- The face and crest of a small humanoid's head, with a 3 mm signal lamp that points upward.
- Datum: underside of the neck plate, on the head's turning axis; y to the rear, z up.
- Neck plate: 29.4 mm wide, from y -11 to 13, 2 mm thick. A post at each side takes a 2 mm tapping screw from the side at y 5, z 7.
- It turns 90° each way. Lugs on the chest reach up to z 0, 28 mm from the axis, and the lower front edge stays inside them.
- A backpack stands from y 35 rearward, up to z 15.5. Above it a data plug may stand 44 mm from the axis.
- The lamp's two wires run back under the visor.
- Knocks from falls of a 1.5 kg robot, indoors.
- 800 a year.

A doubly curved face with a lamp seat is a job for moulding, and ABS takes knocks at a 1.6 mm wall.

The front starts 26 mm ahead of the axis and slopes back as it rises to 38 mm. Its rounded lower corners swing on a radius of about 27 mm, inside the chest's lugs. The back is open and slopes from y 14 at the bottom to y 35 near the top. It so passes over the backpack, and the crest's corners stay within 39 mm of the axis. The open back also lets the mould's core out and the lamp's wires through.

Two side screws alone would let the visor tip about their common line. Four ribs, 0.9 mm thick, therefore stand on the neck plate, ahead of the screws and behind them.

A boss inside the slope backs the 3.1 mm lamp hole. The crest has a window 21 mm wide.

CAD program (build123d, mm):

```python
"""Visor."""

import functools
import math
from build123d import *

CLEAR_M2 = 2.2
WALL, PLATE, DRAFT = 1.6, 2, 1             # the visor's wall, the neck plate's thickness, and the draft in degrees
VISOR = [(0, 16.5, -26), (6, 16.3, -24.5), (12, 16.1, -20), (18, 15.9, -11), (24, 15.7, 0), (30, 15.5, 12), (35, 15.3, 22), (38, 15.2, 28)]
VISOR_HEEL, VISOR_CREST, VISOR_WINDOW = 13, 35, (21, 7, 17)     # the window's width, front and rear
HEAD_W, HEAD_FRONT, HEAD_REAR, HEAD_SCREW = 29, -11, 13, (5, 7)     # the neck plate under the visor
LAMP_D, LAMP_Y, LAMP_Z = 3, -17, 9.5
X = Vector(1, 0, 0)
ON_Z = (Align.CENTER, Align.CENTER, Align.MIN)


def pad(x0, x1, y0, y1, radius=0):
    """A rectangle between these edges."""
    with BuildSketch() as sketch:
        with Locations(((x0 + x1) / 2, (y0 + y1) / 2)):
            if radius:
                RectangleRounded(x1 - x0, y1 - y0, radius)
            else:
                Rectangle(x1 - x0, y1 - y0)
    return sketch.sketch


def symmetric(corners):
    """An outline about the y axis, from the corners (x, y, radius) of its right half, going up."""
    corners = [*corners, *[(-x, y, r) for x, y, r in reversed(corners)]]
    with BuildSketch() as sketch:
        Polygon(*[c[:2] for c in corners], align=None)
        for x, y, radius in corners:
            fillet(sketch.vertices().sort_by_distance((x, y, 0))[0], radius)
    return sketch.sketch


def rod(d, start, way, length):
    """A cylinder from a point along a direction: a hole that lies across the piece."""
    return Solid.make_cylinder(d / 2, length, Plane(start, z_dir=way))


@functools.cache
def visor_body(inset=0.0):
    with BuildPart() as body:
        for k, (z, half, nose) in enumerate(VISOR):
            (z0, _, y0), (z1, _, y1) = VISOR[max(k - 1, 0)], VISOR[min(k + 1, len(VISOR) - 1)]
            lean = math.atan2(y1 - y0, z1 - z0)
            front, x = nose + inset * math.cos(lean), half - inset
            with BuildSketch(Plane.XY.offset(z - inset * math.sin(lean))):
                add(symmetric([(x - 4 + z / 15, front, 8 - z / 8 - inset), (x, front + 16, 20), (x, 60 - z / 10, 2)]))
        loft()
    return body.part


def visor_cutouts():
    """The open back under the crest."""
    with BuildPart() as cut:
        with BuildSketch(Plane.YZ):
            Polygon((VISOR_HEEL, -2), (70, -2), (70, 45), (VISOR_CREST + 0.5, 45), (VISOR_CREST, VISOR[-1][0] - 4), align=None)
        extrude(amount=20, both=True)
    return cut.part


def visor_window():
    with BuildPart() as window:
        extrude(Plane.XY.offset(20) * pad(-VISOR_WINDOW[0] / 2, VISOR_WINDOW[0] / 2, *VISOR_WINDOW[1:], 1.5), 20, taper=-2 * DRAFT)
    return window.part


def visor_holes():
    return [rod(CLEAR_M2, (s * (HEAD_W / 2 - 1), *HEAD_SCREW), s * X, 5) for s in (-1, 1)]


def visor_ribs():
    """Four ribs that stand on the neck plate, so that the visor can't tip about its screws."""
    with BuildPart() as ribs:
        with BuildSketch(Plane.XY.offset(PLATE)):
            with Locations(*[(s * HEAD_W / 2, y) for s in (-1, 1) for y in (HEAD_FRONT + 5, HEAD_REAR - 3)]):
                Rectangle(5, 0.9)
        extrude(amount=30, taper=-0.55)
        add(visor_body(WALL / 2), mode=Mode.INTERSECT)
    return ribs.part


with BuildPart() as visor:
    add(visor_body())
    add(visor_body(WALL), mode=Mode.SUBTRACT)
    add(visor_ribs())
    add(visor_cutouts(), mode=Mode.SUBTRACT)
    add(visor_window(), mode=Mode.SUBTRACT)
    boss = Cone(2.6, 2.8, 8, align=ON_Z, mode=Mode.PRIVATE)     # holds the lamp
    add(Pos(0, LAMP_Y, LAMP_Z + 1) * boss & visor_body(WALL / 2))
    with Locations((0, LAMP_Y)):
        Hole(LAMP_D / 2 + 0.05)
    add(visor_holes(), mode=Mode.SUBTRACT)

result = visor.part
```
